- Holds a flooded outrunner motor in the middle of a thruster's duct. 800 a year.
- Datum: thruster axis, z toward the tail, 0 at the stator's nose-side face.
- Stator: bore 11.06 mm, 18 long, bonded on. Its cable boot, 8 mm across, leaves midway between two duct recesses and dips 30 degrees toward the nose.
- Two flanged bushes, 7.06 mm outside, 5 long, press in with their flanges at z 18 and z -16. A 5 mm shaft turns in them.
- Duct: four recesses at 90 degrees, 6.3 wide at z -5, widening by 2 degrees a side toward the nose, out to radius 44.8. A radial ST2.9 screw enters each at z -10.5.
- Nose cone: rim 41 across at z -16, two ST2.9 screws on a 25 mm circle, a quarter turn to either side of the cable.
- The propeller's hub turns outside the stator, down to z 0.
- Thrust 50 N, torque 0.5 N m, in sea water.

Bearing tube, cup and arms in one moulding keep the shaft true to the duct. 800 a year pay for the mould. Polycarbonate is tough but cracks from notches, so the arms' roots and the cup's floor are rounded 1.2 mm and the lugs' roots 1 mm. The 1.2 mm round also follows each arm's tail edge at z -5: a plain arm would meet the cup's wall square there, just where reverse thrust pulls hardest. The two corners in which the cable slot ends in the cup's floor are rounded 1.2 mm as well.

The tube is 11 mm outside, with a 1 mm shoulder for the stator. Draft would spoil a bearing seat, so the 7 mm bore is drilled and reamed to H7 after moulding, right through for both bushes.

The cup is 41 mm across like the nose cone and ends at z -1.5, clear of the turning hub. A slot lets the cable out.

Four arms, up to 3.6 mm thick and 11 deep, thin toward both edges; this eases the flow and frees them from the mould. Each takes 12.5 N over the 24 mm from cup to duct: 300 N mm on 38 mm³, or 8 MPa, and about 11 with the torque's share. Their lugs taper 2 degrees to seat in the duct. Slides form the radial screw holes.

CAD program (CadQuery, mm):

```python
"""Motor base. Here z 0 is the duct's tail rim; the brief's datum, the stator's nose-side face, lies at z -36."""

from math import cos, radians, sin, tan
import cadquery as cq

PILOT_D = 2.5
DUCT_R = 48.5
HUB_R = 20.5
CONE_WALL = 2.5
BASE_Z, BASE_TOP, BASE_PARTING, BASE_WALL = -52, -37.5, -49, 3
ARM_T, ARM_TOP, ARM_SCREW_Z, LUG_W, LUG_R, ARM_PILOT_DEPTH = 3.6, -41, -46.5, 6, 35.5, 11
SEAT_R, SEAT_TAPER, ARM_SCREW_R = 44.8, 2, 48.2  # recess for an arm, and the duct's outside at its screw
SPINDLE_D, SPINDLE_TOP = 11, -18  # the bearing tube
BUSH_D = 7
STATOR_Z = -36
LEAD_ANGLE = 45
LEAD_BOOT_D = 8
NOSE_SCREW_R = 12.5
NOSE_BOSS_R = 3.4
NOSE_BOSS_H = 11
ROOT_R, LUG_ROOT_R, BOSS_ROOT_R = 1.2, 1, 0.6  # inside corners, as polycarbonate cracks from a notch


def polar(r, angle):
    return r * cos(radians(angle)), r * sin(radians(angle))


def ring_of(r, count, start=0):
    return [polar(r, start + 360 / count * k) for k in range(count)]


def mirrored(half):
    return half + [(-x, y) for x, y in reversed(half)]


def outline(points):
    """A polygon; a third number rounds that corner."""
    wire = cq.Wire.makePolygon([cq.Vector(p[0], p[1], 0) for p in points], close=True)
    sketch = cq.Sketch().face(wire)
    for x, y, r in (p for p in points if len(p) == 3):
        sketch = sketch.vertices(cq.selectors.NearestToPointSelector((x, y, 0))).fillet(r).reset()
    return sketch


def turned(profile):
    """Revolves a list of (radius, z) about z."""
    return cq.Workplane("XZ").placeSketch(outline(profile)).revolve(360, (0, 0, 0), (0, 1, 0))


def pilot(point, direction, depth):
    """A screw's pilot hole, with draft, from its mouth inward."""
    return cq.Solid.makeCone(PILOT_D / 2 + 0.08, PILOT_D / 2 - 0.08, depth, cq.Vector(*point), cq.Vector(*direction))


NOSE_SCREWS = ring_of(NOSE_SCREW_R, 2, LEAD_ANGLE + 90)


def lugs(half_section, ring):
    """Four lugs: two crossed bars, kept only within a turned ring."""
    bar = cq.Workplane("XZ").polyline(mirrored(half_section)).close().extrude(DUCT_R, both=True)
    return bar.union(bar.rotate((0, 0, 0), (0, 0, 1), 90)).intersect(turned(ring))


def arm_tips():
    """The four tapered lugs at the arms' ends."""
    spread = (ARM_TOP - BASE_PARTING) * tan(radians(SEAT_TAPER))
    return lugs(
        [(LUG_W / 2 + spread, BASE_PARTING), (LUG_W / 2, ARM_TOP)],
        [(LUG_R, ARM_TOP), (LUG_R - spread, BASE_PARTING), (SEAT_R + spread, BASE_PARTING), (SEAT_R, ARM_TOP)],
    )


def cable_slot():
    """The way out of the motor base for the stator's cable."""
    section = cq.Sketch().rect(15, LEAD_BOOT_D + 1).vertices().fillet(ROOT_R).reset()
    return (
        cq.Workplane("XY", origin=(HUB_R - 2, 0, BASE_Z))
        .placeSketch(section)
        .extrude(BASE_TOP - BASE_Z, taper=-3)
        .rotate((0, 0, 0), (0, 0, 1), LEAD_ANGLE)
    )


# The last row stands above the arm's tail edge, to leave stock for the round at the cup
ARM_ROWS = [(BASE_Z, 1.2, HUB_R - 0.1, LUG_R + 0.5), (BASE_PARTING, ARM_T, HUB_R, LUG_R - 0.2), (ARM_TOP + 2, 0.85, HUB_R - 0.19, LUG_R + 0.05)]


def arm_plan(thickness, hub, lug):
    """An arm seen along the axis; its flanks run out into the hub and the lug in rounds."""
    y = thickness / 2
    flank = [(hub - 0.35, y + ROOT_R), (hub + 0.1, y, ROOT_R), (lug - 0.25, y, LUG_ROOT_R), (lug + 0.25, y + LUG_ROOT_R)]
    return outline([(p[0], -p[1], *p[2:]) for p in flank] + flank[::-1])


def motor_base_moulding():
    """Hub cup, four streamlined arms and the bearing tube, as they leave the mould."""
    arm = (
        cq.Workplane("XY")
        .placeSketch(*[arm_plan(*sizes).moved(cq.Location(cq.Vector(0, 0, z))) for z, *sizes in ARM_ROWS])
        .loft(ruled=True)
    )
    # the tail edge, flat at ARM_TOP, runs out into the cup's wall in a round
    arm = arm.intersect(turned([(0, BASE_Z - 1), (DUCT_R, BASE_Z - 1), (DUCT_R, ARM_TOP), (HUB_R - 0.2, ARM_TOP, ROOT_R), (HUB_R - 0.2, ARM_TOP + 3), (0, ARM_TOP + 3)]))

    foot = NOSE_BOSS_R + 2 * BOSS_ROOT_R
    boss = turned([(0, 0), (foot, 0), (foot, BASE_WALL), (NOSE_BOSS_R, BASE_WALL, BOSS_ROOT_R), (NOSE_BOSS_R - 0.2, NOSE_BOSS_H), (0, NOSE_BOSS_H)])

    base = arm
    for angle in (90, 180, 270):
        base = base.union(arm.rotate((0, 0, 0), (0, 0, 1), angle))
    base = base.union(arm_tips())
    # the lugs' inlet side
    base = base.union(lugs(
        [(LUG_W / 2 - 1, BASE_Z), (LUG_W / 2, BASE_PARTING)],
        [(LUG_R, BASE_PARTING), (LUG_R + 0.5, BASE_Z), (SEAT_R - 0.5, BASE_Z), (SEAT_R, BASE_PARTING)],
    ))
    base = base.union(turned([
        (BUSH_D / 2 - 0.3, BASE_Z), (HUB_R - 0.1, BASE_Z), (HUB_R, BASE_PARTING), (HUB_R - 0.2, BASE_TOP), (HUB_R - CONE_WALL, BASE_TOP), (HUB_R - CONE_WALL - 0.2, BASE_Z + BASE_WALL, ROOT_R),
        (SPINDLE_D / 2 + 1.3, BASE_Z + BASE_WALL, ROOT_R), (SPINDLE_D / 2 + 1, STATOR_Z), (SPINDLE_D / 2, STATOR_Z), (SPINDLE_D / 2 - 0.17, SPINDLE_TOP), (BUSH_D / 2 - 0.7, SPINDLE_TOP),
    ]))
    for x, y in NOSE_SCREWS:
        base = base.union(boss.translate((x, y, BASE_Z)))
    for x, y in NOSE_SCREWS:
        base = base.cut(pilot((x, y, BASE_Z), (0, 0, 1), 8.5))
    for x, y in ring_of(ARM_SCREW_R, 4):
        base = base.cut(pilot((x, y, ARM_SCREW_Z), (-x, -y, 0), ARM_PILOT_DEPTH))
    return base.cut(cable_slot())


bore = cq.Workplane("XY", origin=(0, 0, BASE_Z)).circle(BUSH_D / 2).extrude(SPINDLE_TOP - BASE_Z)  # H7 for both bushes

result = motor_base_moulding().cut(bore)
```
